- Top cover of a small quadcopter. It carries a battery pack on each side and a satellite receiver; 200 a year.
- Datum: aircraft's middle at arm height; X left, Y aft, Z up; mm.
- Chassis top at Z 13: M3 inserts at X ±24.2, Y -22, 48, 84. A rain upstand, 0.9 wide and 1 high, follows the bay's edge (X ±24.5, Y -48 to 88.5, round the inserts).
- Pack front centres: ±31.2, -81, 43.5. Packs run aft, close in by 3.7°, dip 2.2°, lean 30°.
- Each pack's base lies 17.4 inside its axis. Hooked lips, 12 apart and 7 long, start 61 and 111 behind its front; latch barb at 31.5, XT30 plug at 95. It slides 12.5 and pulls 10 N. Its socket, 10.2 x 5.2 x 10.7, is held in the deck only by soft resin poured round its leads, which also shuts the lead hole to rain.
- Receiver: 22 square, Y 17, Z 59, open sky above, hinged lid.
- Card and USB board: 12 x 18, reached from the front at Z 39, under a cover whose two prongs snap in beside the port.
- Chassis's nose ends at Y -68, and the deck hoods its top. Ahead of it the gimbal's lock ring, 48 across, turns about the line X 0, Z 0.
- Used in rain.

The packs set the form: an A-shaped roof whose flanks lie parallel to their bases. With undercut lugs on two slanted flanks, a mould would need slides, which 200 a year don't repay. So it is sintered in PA12, open side down, and the powder falls out.

The roof's walls are 1.6 mm, thinned to 0.8 mm beside the heads of the two front screws. The hood's arch and the ledge under the six screws are 2.5 mm. Each flank has two dovetail lugs, 9 mm long and flared by 2 mm a side, with 0.2 mm of play to the pack's lips. Between them a channel leaves the power socket 0.5 mm of float, so the lugs carry the pack and not the contacts. A recess ahead takes the latch and its barb.

Underneath, a groove 1.3 mm wide and 1.15 mm deep clears the rain upstand by 0.2 mm a side. The receiver's tray has six 1.6 mm drains. Its lead leaves through a standpipe 3.2 mm above the floor, and is sealed into it with neutral-cure silicone, because the drains are too small to keep water out of an open pipe. Surface tension can hold 4 x 0.072 / (9,810 x 0.0016) = 0.018 m, or 18 mm, of water over a 1.6 mm hole, and an open pipe would overflow into the hull at 5 mm (3.2 and the floor's 1.8). The silicone goes in from above, all round the lead, before the receiver is set down 1 mm over the pipe. Water may still stand up to the tray's rim, 60.2 - 53 = 7.2 mm over the drains' mouths and 1.2 mm above the receiver's underside. So before the deck is used in rain, the receiver's board must be coated on both faces with 0.05 mm of acrylic, its socket masked. It doesn't have this coating yet, and its designer is asked for it. The lead's plug is sealed with the same silicone once it is in.

The part in CadQuery (millimetres):

```python
"""Deck."""

import math
import cadquery as cq

SIDES = (-1, 1)
M3_CLEAR = 3.4
TAPPER_CLEAR = 2.5
HULL_TOP = 13
HULL_HALF = 29
NOSE_Y = -68
TAIL_Y = 93
TAIL_R = 6
BAY_HALF, BAY_FRONT, BAY_REAR = 24.5, -48, 88.5
REBATE = 3
COLUMN_D, COLUMN_X, COLUMN_YS = 7.2, 24.2, (-22, 48, 84)
COLUMNS = [(side * COLUMN_X, y) for y in COLUMN_YS for side in SIDES]
ARCH_R = 26
HOOD_R = 29
HOOD_RIM = 0.8
COAMING_W = 0.9
COAMING_H = 1
PACK_AT, PACK_TOE, PACK_DIP, PACK_LEAN = (31.2, -81, 43.5), 3.7, 2.2, 30
PACK_T = 26
SHOULDER = -17.4  # the deck's flank
RAIL_Z = 8
LUG_LEAD = 1
LUG_YS = (61, 111)
LUG_L = 9
DOVETAIL = 2
XT_BODY = (10.2, 5.2)
XT_SOCKET_L = 10.7
XT_GAP = 0.2
XT_X, XT_Y, XT_FLOAT, POTTING_L, POTTING_HALF = -15.9, 95, 0.5, 4, 4.4  # the plug's shoulder, and the play round the socket
SOCKET_BACK = XT_Y + XT_GAP + XT_SOCKET_L
LATCH_W = 10
LEAF_W = 13
LATCH_FLOOR = SHOULDER - 1.7
BARB_Y = 31.5
BARB = 1
LEDGE_T, DECK_WALL, DECK_FRONT, DECK_TOP, DECK_SLOPE = 2.5, 1.6, -54, 49.5, 6.3
PYLON_HALF, PYLON_YS, PYLON_BORE_Y = 3, (16, 38), 29
TRAY_YS = (-1, 40)
TRAY_HALF = 18
TRAY_BOTTOM = 53
TRAY_TOP = 60.2
HINGE_Y, HINGE_Z, HINGE_XS = -3, 56.5, (2, 10)
LID_SCREW_Z, RECEIVER_Y, RECEIVER_Z = 57.6, 17, 59
PORT_Z = 39
PORT_W = 8.4
PORT_H = 12.2
PORT_DEPTH = 4.5
PRONG_X = 5.3
PRONG_ZS = (-6, 2.3)
SERVICE_L = 18
TRAY_DRAINS = [(side * 4.6, y) for side in SIDES for y in (5, 17, 33.5)]
BELLY_R = 5


def turn(axis, angle):
    return cq.Location((0, 0, 0), axis, angle)


def pack_frame(side):
    lean = -PACK_LEAN if side > 0 else 180 + PACK_LEAN
    place = cq.Location((side * PACK_AT[0], PACK_AT[1], PACK_AT[2]))
    return place * turn((0, 0, 1), side * PACK_TOE) * turn((1, 0, 0), -PACK_DIP) * turn((0, 1, 0), lean)


PACK_FRAMES = [pack_frame(side) for side in SIDES]


def block(xs, ys, zs):
    middle = (sum(xs) / 2, sum(ys) / 2, sum(zs) / 2)
    return cq.Workplane("XY", origin=middle).box(abs(xs[1] - xs[0]), abs(ys[1] - ys[0]), abs(zs[1] - zs[0]))


def rounded(xs, ys, zs, r):
    return block(xs, ys, zs).edges("|Z").fillet(r)


def rod(d, start, end):
    way = cq.Vector(*end) - cq.Vector(*start)
    return cq.Solid.makeCylinder(d / 2, way.Length, cq.Vector(*start), way)


def hood(r, start, end):
    """The part of a round bar above the hull, from start to end ahead of the origin."""
    reach = math.sqrt(r**2 - HULL_TOP**2)
    return (
        cq.Workplane("XZ")
        .workplane(offset=start)
        .moveTo(-reach, HULL_TOP)
        .threePointArc((0, r), (reach, HULL_TOP))
        .close()
        .extrude(end - start)
    )


def bay(zs):
    solid = rounded((-BAY_HALF, BAY_HALF), (BAY_FRONT, BAY_REAR), zs, BELLY_R - REBATE)
    for x, y in COLUMNS:
        reach = BAY_REAR + 5 if y == COLUMN_YS[-1] else y + COLUMN_D / 2
        low, high = zs[0] - 1, zs[1] + 1
        solid = solid.cut(rounded((x - math.copysign(COLUMN_D / 2, x), 1.5 * x), (y - COLUMN_D / 2, reach), (low, high), 3))
    return solid


def coaming(play, height):
    """The upstand round the bay that keeps out water which creeps under the deck; with play, its groove"""
    plan = bay((HULL_TOP - 1, HULL_TOP))
    outer = plan.faces(">Z").wires().toPending().offset2D(COAMING_W + play).extrude(height, combine=False)
    inner = plan.faces(">Z").wires().toPending().offset2D(-play).extrude(height, combine=False)
    return outer.cut(inner)


def roof(wall):
    """The A-shaped roof whose flanks carry the packs; with a wall, the room inside it."""
    solid = block((wall - BAY_HALF, BAY_HALF - wall), (DECK_FRONT + wall, TAIL_Y - 2 - wall), (HULL_TOP + 0.5 - wall, DECK_TOP + 1))
    flank = block((SHOULDER - wall - 200, SHOULDER - wall), (-300, 300), (-200, 200)).val()
    for pack in PACK_FRAMES:
        solid = solid.intersect(flank.moved(pack))
    ridge = cq.Location((0, DECK_FRONT, DECK_TOP - wall)) * turn((1, 0, 0), -DECK_SLOPE)
    return solid.intersect(block((-100, 100), (-300, 300), (-200, 0)).val().moved(ridge))


def cover_plan(z, half, inset, corner=3.5):
    front, rear = TRAY_YS[0] + inset, TRAY_YS[1] - inset
    flat, side_low, side_high = half - corner, front + corner, rear - corner
    points = [(flat, front), (half, side_low), (half, side_high), (flat, rear), (-flat, rear), (-half, side_high), (-half, side_low), (-flat, front)]
    return cq.Wire.makePolygon([cq.Vector(x, y, z) for x, y in points], close=True)


def dovetail():
    """A lug across the pack, as (x, z)."""
    top, root, crown = RAIL_Z - 0.2, RAIL_Z - 0.2 - DOVETAIL, -PACK_T / 2 - 0.4
    half = [(SHOULDER - 0.5, root), (SHOULDER + 1, root), (SHOULDER + 1 + DOVETAIL, top), (crown, top - LUG_LEAD)]
    return half + [(x, -z) for x, z in half[::-1]]


def shoulder_lugs():
    """The front lug stops the pack both ways: its latch's root at home, its plug's hood when it is drawn forward. The rear lug roofs the socket's leads."""
    root, end = RAIL_Z - 0.2 - DOVETAIL, LUG_YS[1] + LUG_L + DECK_WALL
    lugs = block((SHOULDER - 0.5, -PACK_T / 2 - 0.4), (SOCKET_BACK + XT_FLOAT, end), (-root, root))
    for y in LUG_YS:
        lugs = lugs.union(cq.Workplane("XZ", origin=(0, y, 0)).polyline(dovetail()).close().extrude(-LUG_L))
    return (
        lugs.union(block((SHOULDER - 3, SHOULDER - 0.5), (LUG_YS[0] + LUG_L - 2, end), (-root - 1.4, root + 1.4)))
        .union(block((LATCH_FLOOR - DECK_WALL, SHOULDER - 0.5), (BARB_Y - 2, LUG_YS[0] + 2), (-LEAF_W / 2 - 2, LEAF_W / 2 + 2)))
        .union(block((LATCH_FLOOR - BARB - DECK_WALL, LATCH_FLOOR), (BARB_Y - 2, BARB_Y + 6), (-LATCH_W / 2 - 2, LATCH_W / 2 + 2)))
    )


XT_FLOOR, POTTING_TOP = XT_X - XT_BODY[1] / 2 - XT_FLOAT, -PACK_T / 2 - 1.4


def shoulder_pockets():
    """The room for a pack's socket, its potting and leads, and the latch."""
    half = XT_BODY[0] / 2 + XT_FLOAT
    return [
        block((XT_FLOOR, SHOULDER + 0.5), (LUG_YS[0] + LUG_L, SOCKET_BACK + XT_FLOAT), (-half, half)),
        block((XT_FLOOR, POTTING_TOP), (SOCKET_BACK, LUG_YS[1] + LUG_L), (-POTTING_HALF, POTTING_HALF)),
        block((SHOULDER - 4, SHOULDER), (SOCKET_BACK + POTTING_L + 1, LUG_YS[1] + LUG_L), (-POTTING_HALF, POTTING_HALF)),
        block((LATCH_FLOOR, SHOULDER + 1), (BARB_Y - 6, LUG_YS[0]), (-LEAF_W / 2 - 0.4, LEAF_W / 2 + 0.4)),
        block((LATCH_FLOOR - BARB - 0.4, SHOULDER), (BARB_Y - 0.3, BARB_Y + 4.4), (-LATCH_W / 2 - 0.4, LATCH_W / 2 + 0.4)),
    ]


def make_deck():
    ledge = (HULL_TOP, HULL_TOP + LEDGE_T)
    deck = (
        rounded((1 - HULL_HALF, HULL_HALF - 1), (DECK_FRONT, TAIL_Y - 1), ledge, TAIL_R - 2)
        .union(roof(0))
        .union(hood(HOOD_R, -DECK_FRONT - 1, -NOSE_Y - 1))
        .union(hood(HOOD_R + HOOD_RIM, -NOSE_Y - 5, -NOSE_Y - 1))
    )
    deck = deck.faces("<Y").edges("%CIRCLE").chamfer(1.6)

    deck = deck.union(rounded((-PYLON_HALF, PYLON_HALF), PYLON_YS, (36, TRAY_BOTTOM + 1), 2.5))
    deck = deck.union(cq.Solid.makeLoft([cover_plan(TRAY_BOTTOM, 7, 1.5, 2), cover_plan(TRAY_TOP, TRAY_HALF, 0)]))
    hinge = (
        cq.Workplane("YZ")
        .polyline([(HINGE_Y - 2.3, HINGE_Z - 2.3), (1, HINGE_Z - 2.3), (1, TRAY_TOP), (HINGE_Y, TRAY_TOP), (HINGE_Y - 2.3, HINGE_Z + 1)])
        .close()
        .extrude(HINGE_XS[0] - 0.2, both=True)
        .edges("|X")
        .fillet(0.8)
    )
    deck = (
        deck.union(hinge)
        .cut(roof(DECK_WALL))
        .cut(rod(2 * ARCH_R, (0, NOSE_Y, 0), (0, NOSE_Y + 2, 0)))
        .cut(rod(2 * ARCH_R + 1, (0, NOSE_Y + 2 + DECK_WALL, 0), (0, DECK_FRONT + DECK_WALL + 0.3, 0)))
        .cut(cq.Solid.makeLoft([cover_plan(TRAY_BOTTOM + 1.8, 6.6, 3, 1.5), cover_plan(TRAY_TOP, TRAY_HALF - 3.2, 1.6, 2.5)]))
    )

    for y in (RECEIVER_Y - 9, RECEIVER_Y + 9):  # shelves for the receiver
        deck = deck.union(block((-7, 7), (y - 1, y + 1), (TRAY_BOTTOM + 1, RECEIVER_Z)))
    deck = deck.union(rod(5.4, (0, PYLON_BORE_Y, TRAY_BOTTOM), (0, PYLON_BORE_Y, RECEIVER_Z - 1)))  # a standpipe: it lifts the lead's hole above the tray's floor, and silicone seals the lead into it
    deck = deck.cut(rod(3.2, (0, PYLON_BORE_Y, 34), (0, PYLON_BORE_Y, TRAY_TOP)))
    for x, y in TRAY_DRAINS:
        deck = deck.cut(rod(1.6, (x, y, TRAY_BOTTOM), (x, y, TRAY_BOTTOM + 2)))
    deck = (
        deck.cut(rod(2.4, (-3, HINGE_Y, HINGE_Z), (3, HINGE_Y, HINGE_Z)))
        .union(block((-2.6, 2.6), (TRAY_YS[1] - 2.8, TRAY_YS[1]), (TRAY_BOTTOM + 1.5, TRAY_TOP)))
        .cut(rod(TAPPER_CLEAR, (0, TRAY_YS[1] - 3, LID_SCREW_Z), (0, TRAY_YS[1] + 1, LID_SCREW_Z)))
    )

    lugs = shoulder_lugs().val()
    for pack in PACK_FRAMES:
        deck = deck.union(lugs.moved(pack))
    for pocket in shoulder_pockets():
        for pack in PACK_FRAMES:
            deck = deck.cut(pocket.val().moved(pack))

    deck = (
        deck.union(block((-PRONG_X - 1, PRONG_X + 1), (DECK_FRONT + 1, DECK_FRONT + PORT_DEPTH), (PORT_Z - PORT_H / 2 - 1.6, PORT_Z + PORT_H / 2 + 1.6)))
        .union(block((-3, 2), (DECK_FRONT + 1, DECK_FRONT + SERVICE_L + 1.5), (PORT_Z - PORT_H / 2 - 2, PORT_Z + PORT_H / 2 + 1.4)))  # guides and stop for the service board
        .cut(block((-PORT_W / 2, PORT_W / 2), (DECK_FRONT - 1, DECK_FRONT + SERVICE_L), (PORT_Z - PORT_H / 2, PORT_Z + PORT_H / 2)))
        .cut(block((-PRONG_X, PRONG_X), (DECK_FRONT - 1, DECK_FRONT + PORT_DEPTH), (PORT_Z + PRONG_ZS[0] - 0.2, PORT_Z + PRONG_ZS[1] + 0.2)))
        .cut(block((-PORT_W / 2, PORT_W / 2), (DECK_FRONT + SERVICE_L, DECK_FRONT + SERVICE_L + 2), (PORT_Z - PORT_H / 2 + 2, PORT_Z + PORT_H / 2 - 2)))
    )

    for x, y in COLUMNS:
        if y == COLUMN_YS[0]:  # the ledge is narrow here: a pad walls the coaming's groove
            reach = COLUMN_D / 2 + 1.2
            deck = deck.union(rounded((x - math.copysign(reach, x), x + math.copysign(COLUMN_D / 2, x)), (y - reach, y + reach), ledge, 4))
        deck = deck.cut(rod(M3_CLEAR, (x, y, HULL_TOP), (x, y, HULL_TOP + LEDGE_T)))
        deck = deck.cut(rod(6, (x, y, HULL_TOP + LEDGE_T), (x, y, HULL_TOP + 8)))
    return deck.cut(coaming(0.2, COAMING_H + 0.15))


result = make_deck()
```
